A plastic liquid tank hangs by its shoulder in the middle of a drone's landing frame. Design the support. The datum is the tank's vertical axis at the height of the shoulder; Y runs aft.

- Tank: 500 mm in diameter above the shoulder, whose outer edge is rounded to 7 mm, and 464 mm below. Below it there is one flat, at Y = 225 mm, to stop the tank turning.
- The tank is lowered in from above.
- Frame: two 25 mm square tubes along X. Their axes are at Y = ±312 mm, 48 mm above the datum.
- Two level M6 bolts through each tube, at X = ±44 mm.
- Load: 600 N with the tank full, and three times that in a hard landing.
- Water, foam agent and soot.
- 60 a year.

The frame tubes lie above the shoulder, so the support has to hang from them. A ring with two tabs folded upward does this in one piece: the ring carries the shoulder, and the tabs bolt to the tubes' inner faces.

The opening is 468.4 mm across, with a flat at Y = 227.2. The tank drops in with 2.2 mm to spare, cannot turn, and rests on about 9 mm of ledge inside its rounded edge.

The ring is about 28 mm wide and spans free between the tabs. Beside a tab it bends under roughly 131 N × 124 mm = 16 N m. At 8 mm thick that makes 55 MPa, or 165 MPa at 3 g, against a yield near 190 MPa for 5052-H32. That margin is thin and needs a drop test.

The tabs are 112 mm wide, bent at a 14 mm inside radius to spare the thick sheet. Their 7 mm holes allow for bending tolerance. A powder coat keeps the agent off the metal.

The model, in build123d:

```python
"""Tank cradle. Z = 0 is the ring's underside, 8 mm below the tank's shoulder; TANK_Z and the frame's heights are from the floor."""

import math
from build123d import *

SIDES = (1, -1)
SKID_X = 405
SKID_Z = 18
LEG_Y = 416
LEG_SPLAY = 14
LEG_RAKE = 14.5
SQUARE = 25
CROSS_Z = 420
CRADLE_BOLT_X = 44
TANK_Z = 372
TANK_LOW_R = 232
CRADLE_T, CRADLE_R, CRADLE_TAB_W, CRADLE_BEND_R, CRADLE_BOLT_D = 8, 262, 112, 14, 7
TANK_FLAT = 225


def tan(degrees):
    return math.tan(math.radians(degrees))


def leg_at(z):
    """The rear left leg's centre line at a height."""
    return Vector(SKID_X - (z - SKID_Z) * tan(LEG_SPLAY), LEG_Y - (z - SKID_Z) * tan(LEG_RAKE), z)


CROSS_Y = leg_at(CROSS_Z).Y


def rounded_outline(points, plane=Plane.XY):
    """A polygon through (x, y) or (x, y, corner radius)."""
    with BuildSketch(plane) as outline:
        Polygon(*[p[:2] for p in points], align=None)
        for x, y, radius in (p for p in points if len(p) == 3):
            fillet(vertices().sort_by_distance((x, y, 0))[0], radius)
    return outline.sketch


def facing(origin, way):
    """A plane for holes that are drilled against this way."""
    return Plane(origin, z_dir=way)


CRADLE_HALF, CRADLE_H = CROSS_Y - SQUARE / 2, CROSS_Z + SQUARE / 2 - TANK_Z + CRADLE_T


def cradle_plan(reach):
    with BuildSketch() as plan:
        Circle(CRADLE_R)
        Rectangle(CRADLE_TAB_W, 2 * reach)
        fillet([v for v in vertices() if abs(math.hypot(v.X, v.Y) - CRADLE_R) < 0.01 and abs(v.Y) > 1], 20)
        with BuildSketch(mode=Mode.SUBTRACT):
            Circle(TANK_LOW_R + 2.2)
            split(bisect_by=Plane.XZ.offset(-TANK_FLAT - 2.2))
    return plan.sketch


t, r, knee = CRADLE_T, CRADLE_BEND_R, CRADLE_HALF - CRADLE_T - CRADLE_BEND_R
with BuildPart() as cradle:
    extrude(cradle_plan(knee), t)
    tab = [(knee - 1, 0), (CRADLE_HALF, 0, r + t), (CRADLE_HALF, CRADLE_H), (CRADLE_HALF - t, CRADLE_H), (CRADLE_HALF - t, t, r), (knee - 1, t)]
    for plane in (Plane.YZ, Plane.YZ.rotated((0, 0, 180))):
        extrude(rounded_outline(tab, plane), CRADLE_TAB_W / 2, both=True)
    with Locations(*[facing((s * CRADLE_BOLT_X, 0, CRADLE_H - SQUARE / 2), (0, 1, 0)) for s in SIDES]):
        Hole(CRADLE_BOLT_D / 2)

result = cradle.part
```
